Three power supplies hang under an aluminium cold plate that serves as the 48 V return, and this part takes up to 69 A from each into the plate. Counting x from the first supply and depth from the plate's top edge, the M6 terminals lie at x = 0, 104 and 208, 40 mm down and flush with the plate's front face; that face has M6 threads at x = 90 and 194, 10 mm down. Water tubes of 12 mm leave the face at x = 52, 108.5, 165 and 221.5, centred 13.5 mm down, and the positive bar passes with its top edge 60 mm down and a riser starting at x = 232; 600 a year.

Terminals and plate share one plane, so the part can be flat: laser cut from 3 mm copper, with no bend. Tin plating keeps the joints to aluminium and to the terminals sound.

The main run is 24 mm high and passes below the tubes. Two tabs, also 24 mm wide, rise between them to the plate's threads. The tab at x = 90 comes within 0.5 mm of a tube, which is acceptable because both are at return potential.

The section is 24 × 3 = 72 mm². One supply's 69 A makes 1 A/mm². The first tab may take two supplies, 138 A, at 1.9 A/mm², under the 2.5 I allow in still air.

The lower edge stays 8 mm above the positive bar and the end 12 mm short of its riser. The five holes are 6.6 mm for M6, and all corners are rounded to 3 mm.

The part in FreeCAD (millimetres):

```python
"""Minus bar. The first supply's terminal lies at x = -52, the plate's front face at y = 475
and the plate's top edge at z = 131, with z upward."""

import FreeCAD as App
import Part
from FreeCAD import Vector

FRONT = Vector(0, 1, 0)
CLEAR = {3: 3.4, 4: 4.5, 5: 5.5, 6: 6.6}
PLATE_Y, PLATE_LENGTH, PLATE_Z, PLATE_T = 325, 300, 111, 20
PLATE_FRONT = PLATE_Y + PLATE_LENGTH / 2
PLATE_TOP = PLATE_Z + PLATE_T
SUPPLY_X = (-52, 52, 156)
MINUS_Z = 91
BAR_T = 3
BAR_W = 24

MINUS_PLATE = [Vector(x, PLATE_FRONT + BAR_T, PLATE_Z + PLATE_T / 2) for x in (38, 142)]
MINUS_SCREWS = [Vector(x, PLATE_FRONT + BAR_T, MINUS_Z) for x in SUPPLY_X]


def block(xs, ys, zs):
    size = [abs(b - a) for a, b in (xs, ys, zs)]
    return Part.makeBox(*size, Vector(min(xs), min(ys), min(zs)))


def holes(places, d, depth=9):
    return [Part.makeCylinder(d / 2, depth, p, -FRONT) for p in places]


def bar_outline(runs, y):
    """Flat bar along straight runs of (x, z), standing in front of y."""
    blocks = [block((x0 - BAR_W / 2, x1 + BAR_W / 2), (y, y + BAR_T), (z0 - BAR_W / 2, z1 + BAR_W / 2))
              for (x0, z0), (x1, z1) in runs]
    return blocks[0].multiFuse(blocks[1:]).removeSplitter()


bar = bar_outline([((SUPPLY_X[0], MINUS_Z), (SUPPLY_X[-1], MINUS_Z))]
                  + [((p.x, MINUS_Z), (p.x, PLATE_TOP - BAR_W / 2)) for p in MINUS_PLATE], PLATE_FRONT)
bar = bar.makeFillet(3, [e for e in bar.Edges if e.BoundBox.YLength > BAR_T / 2])
bar = bar.cut(holes(MINUS_SCREWS + MINUS_PLATE, CLEAR[6]))

result = bar
Part.show(result)
```
